- Stiff rim for the mouth of a sheet-steel junction box; a removable lid is screwed to it through a foam gasket.
- Datum: the middle of the mouth.
- Box behind: 2 mm sheet channel 640 mm long and 70 mm high, with a 3 mm plate at each end. The rim joins all of them.
- Lid in front: 646 × 70 mm, with twelve M4 screws in two rows, 29 mm above and below the datum, at 62, 186 and 310 mm to either side.
- The lid brings out a circuit board 42 mm high, centred on the datum's height, which must pass through the opening.
- The gasket is 3 mm thick and is squeezed to 2 mm.
- Indoors, dust-tight.
- One per machine, 30 a year.

The channel's 2 mm edge can neither hold an M4 thread nor carry a gasket, so the rim has to do both.

It is laser-cut from S235 plate 5 mm thick, which gives each M4 screw about seven turns of thread. The outside matches the lid at 646 × 70 mm. The rim is 12 mm wide, and the long sides carry the screws in their middle with 4 mm of steel on either side of each hole.

That leaves an opening of 622 × 46 mm, so the 42 mm board passes with 2 mm above and below. The opening's corners have a 3 mm radius.

The twelve holes are drilled and tapped in a jig, so any lid fits any box.

The part in OpenSCAD (millimetres):

```openscad
// Box frame. Welded round the box's mouth, and tapped for the panel

$fn = 96;

BOX_L = 640;
BOX_H = 70;
END_T = 3;
MOUTH_T = 5;
MOUTH_RIM = 12;
PANEL = [BOX_L + 2 * END_T, BOX_H];
PANEL_R = 1;
PANEL_SCREW_PITCH = 124;
PANEL_SCREW_COUNT = 6;
MOUTH = [for (side = PANEL) side - 2 * MOUTH_RIM];
MOUTH_R = 3;
PANEL_SCREWS = [
    for (k = [0 : PANEL_SCREW_COUNT - 1], s = [1, -1])
        [(k - (PANEL_SCREW_COUNT - 1) / 2) * PANEL_SCREW_PITCH, s * (BOX_H - MOUTH_RIM) / 2]
];

module rounded_rectangle(size, r) {
    offset(r = r)
        square([size[0] - 2 * r, size[1] - 2 * r], center = true);
}

module mouth_rim(hole_d) {
    difference() {
        rounded_rectangle(PANEL, PANEL_R);
        rounded_rectangle(MOUTH, MOUTH_R);
        for (p = PANEL_SCREWS)
            translate(p)
                circle(d = hole_d);
    }
}

linear_extrude(height = MOUTH_T)
    mouth_rim(4);
```
